A servo motor stands shaft-down over a base plate and drives a robot's first joint by belt. This part carries it. Datum: motor axis and plate top; the joint's axis is at x −91.4, sizes in mm.

- Motor: 80 square, 2.3 kg, pilot Ø70 × 2.5, four M6 on Ø90; shaft Ø19, 35 long.
- Pulley Ø51; belt centre 11 above the plate. The belt leaves toward −x and is 64 wide at x −42.
- Plate: M5 threads at (±30, ±54).
- Belt tensioning: ±2 along x. Eccentric keys in holes at (−49, ±54) push on whatever stands 7 from their centres.
- The set belt pulls on the shaft with 180 N.
- Housing walls at y ±75 and x 52; a guard sheet ends at x −51.
- The pulley should go on before the motor is mounted.
- 600 a year.

The belt has to run out underneath the motor, so the bracket is a bridge: a 10 mm top on two 8 mm walls, with feet outside. I mill it from 6061-T6, which gives the pilot bore and the feet their accuracy in one part, then tumble it.

The motor's face stands 38 mm above the plate, so the 35 mm shaft ends 3 mm clear of it. The tunnel is 72 mm wide and leaves 4 mm on each side of the belt. The Ø70 bore centres the motor and also passes the Ø51 pulley, which can therefore be fitted first.

The four M6 threads run through the full 10 mm of the top. Each foot is 8 mm thick and has two slots for M5 screws, with 2 mm of travel each way. The body is 84 mm long, so its front edge lies at x −42, where the eccentric keys push. The belt's 180 N acts only 11 mm above the plate and hardly tips the bracket.

The part in CadQuery (millimetres):

```python
"""J1 motor bracket."""

import cadquery as cq

THREAD = {3: (0.5, 2.5, 3.4), 4: (0.7, 3.3, 4.5), 5: (0.8, 4.2, 5.5), 6: (1, 5, 6.6), 8: (1.25, 6.8, 9), 10: (1.5, 8.5, 11)}  # pitch, tap drill, clearance hole
LEAD_IN = 0.5  # chamfer on pilots and seats
SLIDE = 2  # travel of a tensioning slot, each way

J1_MOTOR = dict(pilot=70, pcd=90, m=6, screws=4)
BRACKET_L, BRACKET_H, BRACKET_TOP, BRACKET_FOOT = 84, 38, 10, 8
BRACKET_INSIDE, BRACKET_OUTSIDE, BRACKET_W = 72, 88, 128
BRACKET_SLOTS = (60, 108)
UP = (True, True, False)


def clear(m):
    return THREAD[m][2]


bracket = (
    cq.Workplane("XY")
    .box(BRACKET_L, BRACKET_W, BRACKET_FOOT, centered=UP)
    .union(cq.Workplane("XY").box(BRACKET_L, BRACKET_OUTSIDE, BRACKET_H, centered=UP))
    .cut(cq.Workplane("XY").box(BRACKET_L, BRACKET_INSIDE, BRACKET_H - BRACKET_TOP, centered=UP))
)

bracket = (
    bracket.faces(">Z")
    .workplane(origin=(0, 0, BRACKET_H))
    .hole(J1_MOTOR["pilot"], BRACKET_TOP)
    .faces(">Z")
    .edges("%CIRCLE")
    .chamfer(LEAD_IN)
)

bracket = (
    bracket.faces(">Z")
    .workplane(origin=(0, 0, BRACKET_H))
    .polarArray(J1_MOTOR["pcd"] / 2, 45, 360, J1_MOTOR["screws"])
    .hole(J1_MOTOR["m"], BRACKET_TOP)
)

slots = (
    cq.Workplane("XY")
    .rarray(*BRACKET_SLOTS, 2, 2)
    .slot2D(2 * SLIDE + clear(5), clear(5))
    .extrude(BRACKET_FOOT)
)

result = bracket.cut(slots)
```
